240,000 coils a year, twelve to a servo motor, each wound straight onto its tooth.
- Tooth: 3.2 mm wide and 28 mm long, with 0.2 mm of liner on each side. The liner stands 1 mm out at both ends.
- Room along the tooth: from 14.6 to 21.7 mm from the motor's axis.
- The next tooth stands at 30° and carries an equal coil. A winding needle must still pass between the two, in a lane of 2 mm.
- Duty: 80 ampere-turns at 5.7 A rms continuously, and nearly three times that for short peaks. Resistance at most 0.042 ohm when cold.
- Both ends leave at the rear, 2.5 mm above the stack, outward into terminals 22.8 mm from the axis. These stand at +6.0° and -8.1° from the tooth's middle, and cut through the enamel.
- The winding may reach 120 °C, and is impregnated afterwards.

80 ampere-turns at 5.7 A make fourteen turns. I choose soft enamelled copper wire, 0.8 mm thick. The coil takes about 1.07 m, so its resistance is 0.0172 × 1.07 / 0.50 = 0.037 ohm, within the limit.

Fourteen turns do not fit in one layer along the tooth. The first layer has eight at a pitch of 0.85 mm, from 21.2 mm inward to 15.25 mm. Six more lie in the grooves between them on the way back, at the outer end, where the slot is wide. Near the axis, where it narrows, there is only one layer. This leaves the needle's lane at 2 mm.

Working inward and then back also brings both ends out at the rim, next to their terminals. At the rear the second layer climbs 0.8 mm to cross over the first. Each end turns outward with a 1 mm bend and runs straight across its terminal to 23.5 mm.

The model, in CadQuery:

```python
"""Stator coil. Fourteen turns of enamelled wire round one tooth, with both leads at the rear."""

import math
import cadquery as cq

SHEETS = 56
SHEET_T = 0.5
STACK_L = SHEETS * SHEET_T
TOOTH_W = 3.2
LINER_T = 0.2
LINER_OVER = 1
WIRE_D, WIRE_PITCH, COIL_TURNS = 0.8, 0.85, (8, 6)
COIL_TO = 21.2
COIL_SIDE = TOOTH_W / 2 + LINER_T + WIRE_D / 2 + 0.02
LAYER_RISE = WIRE_PITCH * math.sin(math.radians(60))
CROSSOVER = 0.8  # at the rear, the second layer climbs by this to cross the first
LEAD_Z, LEAD_BEND_R, LEAD_END = 2.5, 1, 23.5  # the winder lays both ends outward; the terminals are pushed over them afterwards


def coil_runs():
    """Where the wire passes through the slots, in winding order: inward on the first layer, outward on the second."""
    first, second = ([(COIL_TO - (k + layer / 2) * WIRE_PITCH, COIL_SIDE + layer * LAYER_RISE) for k in range(turns)]
                     for layer, turns in enumerate(COIL_TURNS))
    return [(x, side * y) for x, y in first + second[::-1] for side in (1, -1)]


def coil_levels():
    """z at which the first lead, each half turn and the last lead leave the straight."""
    bend, step = STACK_L + LEAD_Z - LEAD_BEND_R, 2 * COIL_TURNS[0] - 1
    return [bend, *(STACK_L + LINER_OVER + CROSSOVER * (k >= step) if k % 2 else -LINER_OVER for k in range(len(coil_runs()) - 1)), bend]


runs, levels = coil_runs(), coil_levels()
start, finish = (cq.Vector(*run, 0).normalized() for run in (runs[0], runs[-1]))
high = cq.Vector(0, 0, STACK_L + LEAD_Z)
lead_start = high + start * LEAD_END


def coil_path():
    """The wire's centre line, from one terminal round the tooth to the other."""
    lead_in = high + cq.Vector(*runs[0], 0) + start * LEAD_BEND_R
    lead_out = high + cq.Vector(*runs[-1], 0) + finish * LEAD_BEND_R
    edges = [
        cq.Edge.makeLine(lead_start, lead_in),
        cq.Edge.makeTangentArc(lead_in, start * -1, cq.Vector(*runs[0], levels[0])),
    ]
    for k, run in enumerate(runs):
        end = cq.Vector(*run, levels[k + 1])
        edges.append(cq.Edge.makeLine(cq.Vector(*run, levels[k]), end))
        if k + 1 < len(runs):
            edges.append(cq.Edge.makeTangentArc(end, cq.Vector(0, 0, 1 if k % 2 else -1), cq.Vector(*runs[k + 1], levels[k + 1])))
    edges.append(cq.Edge.makeTangentArc(cq.Vector(*runs[-1], levels[-1]), cq.Vector(0, 0, 1), lead_out))
    edges.append(cq.Edge.makeLine(lead_out, high + finish * LEAD_END))
    return cq.Wire.assembleEdges(edges)


path = coil_path()
coil = (
    cq.Workplane(cq.Plane(origin=lead_start, xDir=(0, 0, 1), normal=start * -1))
    .circle(WIRE_D / 2)
    .sweep(path, transition="transformed")
)

result = coil
```
